The head of a power feeder, about 40 kg, hangs by a round neck under its motor. This part carries that neck from a tapered tilt joint. 300 a year.

Datum: the middle of the tilt socket's mouth, its axis horizontal.
- Socket: 48.85 mm at the mouth, narrowing by 5° a side, 32.5 mm deep.
- An M16 screw on its axis draws the joint together with up to 15 kN. The screw's tip stops 7 mm inside the mouth.
- Neck: upright, its axis 139 mm from the mouth. The gripped waist is 69.96 mm across, from 2 to 27.3 mm below the socket's axis. Above it a shoulder 106 mm across rests on this part, and widens to 129 mm at 9.5 mm above the socket's axis. Below it four screw heads turn with the neck; they come up to 28 mm below the socket's axis and reach 50.5 mm out from the neck's.
- A separate half ring closes round the far side with two M8 screws, 88 mm apart and 14.5 mm below the socket's axis. They reach 14 mm past the neck's axis.
- Loads: 215 N m about the socket's axis, 200 N m of bending beside the neck.

One end is a cone and the other half a ring, with a changing solid between: a sand casting in iron, machined only where it mates.

The cone plug is 31.5 mm long and starts 1.5 mm outside the socket, so the faces never touch and all the pull goes into the taper. With 15 kN and a friction of 0.15 it holds about 220 N m, only just above the 215 asked. It is tapped M16, 29 mm deep.

The half ring is 25 mm thick and bored to 70 mm. Its split face stops 0.5 mm short of the neck's axis, so that the screws close on the neck and not on the joint.

The body is a full oval that flattens from the round cone face to the ring. Where its flat faces begin it is about 77 x 25 mm, and 200 N m gives 25 MPa there. The mould parts through the cone's axis, and both halves lean in by 2°.

CAD program (CadQuery, mm):

```python
"""Motor collar. The origin is on the socket's axis, 1.5 mm outside its mouth; x points into the socket, z up."""

import math
import cadquery as cq

LEFT, RIGHT = (-1, 0, 0), (1, 0, 0)
PITCH = {8: 1.25, 16: 2}  # ISO 261 coarse
DRILL_POINT = 140


def tan(angle):
    return math.tan(math.radians(angle))


TILT_TO_MOTOR = 172
CONE_D, CONE_ANGLE, CONE_LENGTH, CONE_GAP = 48.85, 5, 30, 1.5  # dry, and drawn in by greased screws


def cone_at(depth):
    """The cone's diameter at a depth from the socket's mouth."""
    return CONE_D - 2 * depth * tan(CONE_ANGLE)


ELBOW_MOUTH = 33
PLUG_LENGTH = CONE_GAP + CONE_LENGTH
CONE_PLUG = [(cone_at(-CONE_GAP), 0), (cone_at(CONE_LENGTH - 1), PLUG_LENGTH - 1), (cone_at(CONE_LENGTH) - 2, PLUG_LENGTH)]
COLLAR_X = ELBOW_MOUTH + CONE_GAP - TILT_TO_MOTOR
COLLAR_Z, COLLAR_SPLIT, COLLAR_FLAT_R = (-27, -2), 0.5, 66
WAIST, COLLAR_BOLT_Y, COLLAR_HALF = 70, 44, 56
COLLAR_MID = sum(COLLAR_Z) / 2
COLLAR_ROWS = [  # x, half width, top, bottom, fullness
    (2, 31, 31, -31, 2), (-12, 31, 30.5, -31, 2), (-28, 31, 26, -31, 2.3), (-46, 32, 17, -30.5, 2.8), (-65, 36, 9, -30, 3.3),
    (-85, 44, 5, -30, 4), (-104, 52, 4, -30, 5), (-122, COLLAR_HALF, 4, -30, 6), (-143, COLLAR_HALF, 4, -30, 6)]
COLLAR_HOLES = [((PLUG_LENGTH, 0, 0), LEFT, 16, 29)]  # mouth, way, thread, depth
COLLAR_HOLES += [((COLLAR_X + COLLAR_SPLIT, y, COLLAR_MID), RIGHT, 8, 18) for y in (-COLLAR_BOLT_Y, COLLAR_BOLT_Y)]


def spun(outline, at=(0, 0, 0), way=RIGHT):
    """A round lump from its outline (diameter, distance along way)."""
    corners = dict.fromkeys([(0, outline[0][1]), *outline, (0, outline[-1][1])])
    return (
        cq.Workplane(cq.Plane(origin=at, xDir=way, normal=(0, 0, 1)))
        .polyline([(along, d / 2) for d, along in corners])
        .close()
        .revolve(360, (0, 0, 0), (1, 0, 0))
    )


def tapped(at, way, d, depth):
    """A tapped hole, with the drill that opens it."""
    pilot, deep = round(d - PITCH[d] + 0.01, 1), depth + 2 * PITCH[d]
    tip = deep + pilot / 2 / tan(DRILL_POINT / 2)
    return spun([(d, 0), (d, depth), (pilot, depth), (pilot, deep), (0, tip)], at, way)


def collar_section(x, half, top, bottom, n):
    """A full oval across x; both halves lean in from z = 0, for draft."""
    halves = []
    for high in (top, bottom):
        lean = abs(high) * tan(2)
        fine = [cq.Vector(x, half, 0)]
        for k in range(1, 400):
            t = math.pi * k / 400
            r = math.sin(t) ** (2 / n)
            across = math.copysign(abs(math.cos(t)) ** (2 / n), math.cos(t))
            fine.append(cq.Vector(x, (half - lean * r) * across, high * r))
        fine.append(cq.Vector(x, -half, 0))
        run = [0]
        for a, b in zip(fine, fine[1:]):
            run.append(run[-1] + (b - a).Length)
        points = [fine[min(range(401), key=lambda i: abs(run[i] - run[-1] * k / 16))] for k in range(17)]
        ends = [
            cq.Vector(0, -lean * (1 if abs(high) > 12 else 12), way * high).normalized() * (run[-1] / 16)
            for way in (1, -1)
        ]
        halves.append(cq.Edge.makeSpline(points, ends, parameters=list(range(17)), scale=False))
    return cq.Wire.assembleEdges(halves)


# The casting, faced at the cone and at the split
split = COLLAR_X + COLLAR_SPLIT
collar = cq.Workplane(obj=cq.Solid.makeLoft([collar_section(*row) for row in COLLAR_ROWS]))
collar = collar.intersect(cq.Workplane("YZ", origin=(split, 0, 0)).rect(200, 200).extrude(-split))
collar = collar.union(spun(CONE_PLUG))

# Flats below and above, and the waist
collar = (
    collar
    .cut(cq.Workplane("XY", origin=(COLLAR_X, 0, COLLAR_Z[0])).circle(COLLAR_FLAT_R).extrude(-60))
    .cut(cq.Workplane("XY", origin=(COLLAR_X, 0, COLLAR_Z[1])).circle(COLLAR_FLAT_R).extrude(60))
    .cut(cq.Workplane("XY", origin=(COLLAR_X, 0, 0)).circle(WAIST / 2).extrude(50, both=True))
)

for hole in COLLAR_HOLES:
    collar = collar.cut(tapped(*hole))

result = collar
```
